A carbon brush in a small motor must be pressed on the commutator and fed with current as it wears. The origin is the motor axis, in the brush's mid-plane; x runs toward the terminal and y along the brush.

- Terminal: a flat face at x = 13.65 mm, 7.8 mm along y and 5 mm high, centred on y = 0. Two 1.5 mm rivets at y = ±1.6 mm.
- Brush: 3.2 x 4 mm, on x = 0, its back at y = 8 mm when new. A tinned tenon, 2.25 mm along x by 2.45 mm high and 1 mm long, stands on the back for soldering.
- Force: 0.4 to 0.6 N new, at least 0.3 N after 1.5 mm of wear.
- Current: 1.3 A running, 8.2 A for up to 3 s.
- An insulating wall stands at radius 15.6 mm.
- 1,000,000 a year.

One strip can be spring, guide and conductor if it is phosphor bronze. It is pierced and bent in a progressive die.

The strip is 5 mm wide, matching the terminal, and 0.15 mm thick. The foot lies flat on the terminal, with two 1.6 mm rivet holes. A 2 mm inside bend then turns the arm across the back of the brush, to 2.6 mm past its centre. The long lever keeps the spring soft, so wear costs less force.

The die bends the arm 22° beyond its seated shape, about 4.5 mm of travel at the brush. That gives about 0.5 N. At the foot the stress is 0.5 x 13.6 / 0.0188 = 360 MPa, which hard-rolled strip bears.

A 2.4 x 2.6 mm window takes the tenon with 0.15 mm to spare for solder. The full strip carries 11 A/mm² at stall, for seconds only.

The model, in build123d:

```python
"""Brush arm. A leaf spring: its foot lies on the terminal, its window carries the brush."""

from build123d import *

TERMINAL_X = 13.9
TAB_T = 0.5
PAD_W = 7.8
TENON_W, TENON_H, TENON_L = 2.4, 2.6, 1
ARM_Y = 8
ARM_T, ARM_W = 0.15, 5
ARM_BEND_R = 2
ARM_TIP = 2.6
RIVET_HOLE_D = 1.6
RIVET_SPACING = 3.2


def rounded(corners):
    """A face through corners (x, y) or (x, y, radius)."""
    with BuildSketch() as outline:
        with BuildLine():
            Polyline([corner[:2] for corner in corners], close=True)
        make_face()
        for x, y, radius in (corner for corner in corners if len(corner) == 3):
            fillet(outline.vertices().sort_by_distance((x, y, 0))[0], radius)
    face = outline.face()
    return face if face.normal_at().Z > 0 else -face


foot, back = TERMINAL_X - TAB_T / 2, ARM_Y + ARM_T
section = rounded([(foot, -PAD_W / 2), (foot, back, ARM_BEND_R + ARM_T), (-ARM_TIP, back), (-ARM_TIP, ARM_Y),
                   (foot - ARM_T, ARM_Y, ARM_BEND_R), (foot - ARM_T, -PAD_W / 2)])
with BuildPart() as arm:
    extrude(section, ARM_W / 2, both=True)
    with Locations((0, ARM_Y, 0)):
        Box(TENON_W, TENON_L, TENON_H, mode=Mode.SUBTRACT)
    with BuildSketch(Plane.YZ.offset(foot)):
        with PolarLocations(RIVET_SPACING / 2, 2):
            Circle(RIVET_HOLE_D / 2)
    extrude(amount=-ARM_T, mode=Mode.SUBTRACT)

result = arm.part
```
